The upper arm of an exoskeleton changes its length by two round rods, 12.7 mm across, that slide in two of these parts. We need four a year.

Heights count from the part's lower end. The lowest 22 mm is bonded into a printed elbow link. A printed clamp block surrounds the part from 43 to 63 and squeezes it to lock the length. A cuff also hinges on its outside, just above and below that block. Nothing may reach above 80. Each rod has a lengthwise slot 3.2 mm wide and 63 long in the side toward the body; something at height 53 must run in it and end the travel both ways. The block has a 6.2 mm hole there. The elbow's 20 Nm arrives as up to 435 N along each rod. The block and cuff can be bored for outsides up to 16 mm.

The part must slide freely, yet close on the rod when squeezed. Drawn aluminium tube of 15.9 mm with a 1.5 mm wall leaves a 12.9 mm bore, 0.2 mm over the rod, and its outside is smooth enough for the cuff to turn on. It is sawn to 75 mm.

Two opposite slits, 2.4 mm wide, run 51 mm down from the top. They let the clamp block close the halves onto the rod, so friction holds the 435 N. The lower 24 mm stays whole, which covers the 22 mm bonded into the link.

An M3 thread at height 53 takes a short screw whose tip runs in the rod's slot. It lies a quarter turn from the slits, in the middle of one half. The 1.5 mm wall gives it three turns, enough for a travel stop but not for the working load. The sleeve is deburred and anodised black.

The part in FreeCAD (millimetres):

```python
"""Arm sleeve."""

import FreeCAD as App
import Part
from FreeCAD import Vector

X = Vector(1, 0, 0)
Y = Vector(0, 1, 0)
SLEEVE_D, SLEEVE_WALL, SLEEVE_TOP, SLEEVE_L, SLIT_W, SLIT_L = 15.875, 1.5, -96, 75, 2.4, 50
CUFF_Z = -118


def slot(a, b, width):
    """A face in the YZ plane from height a to b, with a round lower end centred on a."""
    r = width / 2
    low_left, low_right = Vector(0, -r, a), Vector(0, r, a)
    end = Part.Arc(low_left, Vector(0, 0, a - r), low_right).toShape()
    sides = Part.makePolygon([low_right, Vector(0, r, b), Vector(0, -r, b), low_left])
    return Part.Face(Part.Wire([end] + sides.Edges))


def tube(d, wall, length):
    return Part.makeCylinder(d / 2, length).cut(Part.makeCylinder(d / 2 - wall, length))


SLEEVE_SEAT = Vector(0, 0, SLEEVE_L + CUFF_Z - SLEEVE_TOP)

slit = slot(SLEEVE_L - SLIT_L, SLEEVE_L + 5, SLIT_W)
slit.translate(X * -SLEEVE_D)
slit = slit.extrude(X * (2 * SLEEVE_D))

sleeve = tube(SLEEVE_D, SLEEVE_WALL, SLEEVE_L)
sleeve = sleeve.cut(slit)
sleeve = sleeve.cut(Part.makeCylinder(3 / 2, SLEEVE_D, SLEEVE_SEAT, Y))

result = sleeve.removeSplitter()
Part.show(result)
```
